Six equal segments, set in a ring, form the nut in which a mower's cutter unit is screwed up and down by hand. Please design the segment. Datum: spindle axis; chassis floor is z 0.

The moving cup, of glass-filled nylon, has a radius of 44 mm and six lugs, each 30° long, reaching R46.1. A lug is 4.6 mm thick at R44 with 20° flanks. The thread is right-hand, with six starts and 60 mm lead. At mid travel a lug's middle is at z 19.65 in the middle of the segment; travel is 15 mm up and down.

The segment stands on the floor in a glass-filled nylon housing. The housing's wall tapers from R48.35 at the floor to R47.98 at its ceiling, z 43. Between neighbours stands a key 6 mm wide, from R46.6 outward, every 60°.

A landing puts 320 N on the whole ring. It runs dry, with dust and damp. We use 120,000 a year.

The lugs are glass-filled nylon and run dry, so I want a slippery partner that takes up little water: acetal. A complete internal thread would have to be unscrewed from its mould. A segment of 52° has grooves that draw straight toward the spindle.

The segment is 3.9 mm thick at its foot, from R44.3 to R48.2, and its back tapers with the housing. The 8° left between neighbours takes the key. A lug is 30° long, so it bridges that gap without catching.

Starts are 10 mm apart, so five grooves cover the full travel. They have 0.2 mm of play on each flank and 0.25 mm at the lug's tip. In a landing each lug passes on 53 N. When it bridges a gap, about 1.8 × 17.4 mm of its flank still bears, at 1.7 MPa.

The top ends at z 42.4. The 0.6 mm under the ceiling leaves room for the stub of a gate there, which otherwise could hold the housing off the floor.

CAD program (FreeCAD, mm):

```python
"""Thread insert. The origin lies on the spindle axis, 100 below the chassis floor."""

import FreeCAD as App
import Part
from FreeCAD import Vector
from math import cos, radians, sin, tan

TUB_FLOOR = 4
FLOOR_Z = 96
FLOOR_TOP = FLOOR_Z + TUB_FLOOR
HEIGHT_TRAVEL = 15
THREAD_LEAD = 60
STARTS = 6
CUP_R = 44
CUP_TOP = 128
CUP_PLAY = 0.4
LUG_TIP, LUG_ROOT, LUG_ANGLE, FLANK_ANGLE = 46.1, 4.6, 30, 20
LUG_Z = FLOOR_TOP + HEIGHT_TRAVEL + THREAD_LEAD * LUG_ANGLE / 720 + LUG_ROOT / 2 - CUP_PLAY * tan(radians(FLANK_ANGLE))
INSERT_R, INSERT_ANGLE, DRUM_STEP = 48.2, 52, CUP_TOP + HEIGHT_TRAVEL
INSERT_TOP = DRUM_STEP - 0.6  # room for the stub of the gate, so that the housing seats on the floor


def flowing(sections):
    """A solid through four-cornered sections: a spline runs through each corner, and ruled faces join the splines."""
    run = [float(k) for k in range(len(sections))]
    rails = []
    for points in zip(*sections):
        curve = Part.BSplineCurve()
        curve.interpolate(Points=list(points), Parameters=run)
        rails.append(curve.toShape())
    walls = [Part.makeRuledSurface(a, b) for a, b in zip(rails, rails[1:] + rails[:1])]
    ends = [Part.Face(Part.makePolygon(sections[k] + sections[k][:1])) for k in (0, -1)]
    shell = Part.Shell(walls + ends)
    shell.sewShape()
    return Part.makeSolid(shell)


def thread(z, first, last, inner, outer, play=0):
    """A length of the six-start thread between two angles; it passes the height z at the angle 0."""
    half = lambda r: LUG_ROOT / 2 + play - (r - CUP_R) * tan(radians(FLANK_ANGLE))
    sections = []
    for k in range(7):
        angle = first + (last - first) * k / 6
        point = lambda r, way: Vector(r * cos(radians(angle)), r * sin(radians(angle)), z + THREAD_LEAD * angle / 360 + way * half(r))
        sections.append([point(inner, -1), point(outer, -1), point(outer, 1), point(inner, 1)])
    return flowing(sections)


crest, pitch = CUP_R + 0.3, THREAD_LEAD / STARTS
corners = [
    Vector(crest, 0, FLOOR_TOP + 0.25),
    Vector(INSERT_R, 0, FLOOR_TOP + 0.1),
    Vector(INSERT_R - 0.35, 0, INSERT_TOP),
    Vector(crest, 0, INSERT_TOP - 0.15),
]
profile = Part.Face(Part.makePolygon(corners + corners[:1]))
profile.rotate(Vector(0, 0, 0), Vector(0, 0, 1), -INSERT_ANGLE / 2)
body = profile.revolve(Vector(0, 0, 0), Vector(0, 0, 1), INSERT_ANGLE)

result = body.cut([thread(LUG_Z + pitch * k, -30, 30, CUP_R - 1, LUG_TIP + 0.25, 0.2) for k in range(-2, 3)])
Part.show(result)
```
